A screw presenter of about 3 kg stands on a 10 mm laminate shelf in a bench machine and must be pushed against fixed stops with roughly 100 N, then stay there while the machine shakes. This part does the pushing, once from behind, where 13 mm of shelf lies between presenter and edge, and once from the end, where there are 15 mm; the push should land about 7 mm above the shelf. The shelf offers two M4 threads 26 mm apart, 6 mm in from its edge, and 400 pieces are needed a year.

One piece has to serve both places, so the difference in gap must be taken up by adjustment. A block 12 mm wide leaves 1 mm to the presenter at the back and 3 mm at the end, and an M5 set screw through its width closes either.

I mill it from 6061 plate, 40 x 12 x 14 mm. The M5 thread runs through the full 12 mm at 7 mm height, midway up. Two M4 cap screws stand 13 mm each side of it, clear of the set screw. Their heads sit in counterbores 6 mm deep, below the top face, with 8 mm of metal under them.

100 N at 7 mm height tips the block with 0.7 N m. The holding screws are 6 mm from the edge it tips over, so they share about 117 N, which is little for two M4 screws in laminate.

100 N is too little to keep a dry set screw from working loose as the machine shakes, so I have both locked in their threads. The one at the end bears on the presenter's steel housing and goes in with a drop of medium thread locker. The one at the back bears on an ABS side plate, which that locker can crack, so it is tightened dry and then secured with a drop of cyanoacrylate at its outer end, which lies 1 mm inside the block. Both are locked afresh whenever the presenter has been off.

The model, in CadQuery:

```python
"""Shelf clamp."""

import cadquery as cq

CLEARANCE = {3: 3.4, 4: 4.5, 5: 5.5, 6: 6.6, 8: 9, 10: 11}  # ISO 273 medium
COUNTERBORE = {3: 6.5, 4: 8, 5: 9.5, 6: 11}


def both(half):
    return (-half, half)


STOP_WALL = 12
STOP_H = 14
FEEDER_CLAMP_L = 40

FEEDER_CLAMP_SCREW_D, FEEDER_CLAMP_GRIP = 4, 8
FEEDER_SET_SCREW_D = 5  # the rear one bears on ABS: secured with cyanoacrylate; the end one with medium thread locker

clamp = (
    cq.Workplane("XY")
    .box(FEEDER_CLAMP_L, STOP_WALL, STOP_H, centered=(True, True, False))
    .faces(">Z")
    .workplane()
    .pushPoints([(x, 0) for x in both(13)])
    .cboreHole(CLEARANCE[FEEDER_CLAMP_SCREW_D], COUNTERBORE[FEEDER_CLAMP_SCREW_D], STOP_H - FEEDER_CLAMP_GRIP)
    .faces(">Y")
    .workplane(centerOption="CenterOfBoundBox")
    .hole(FEEDER_SET_SCREW_D)
)

result = clamp
```
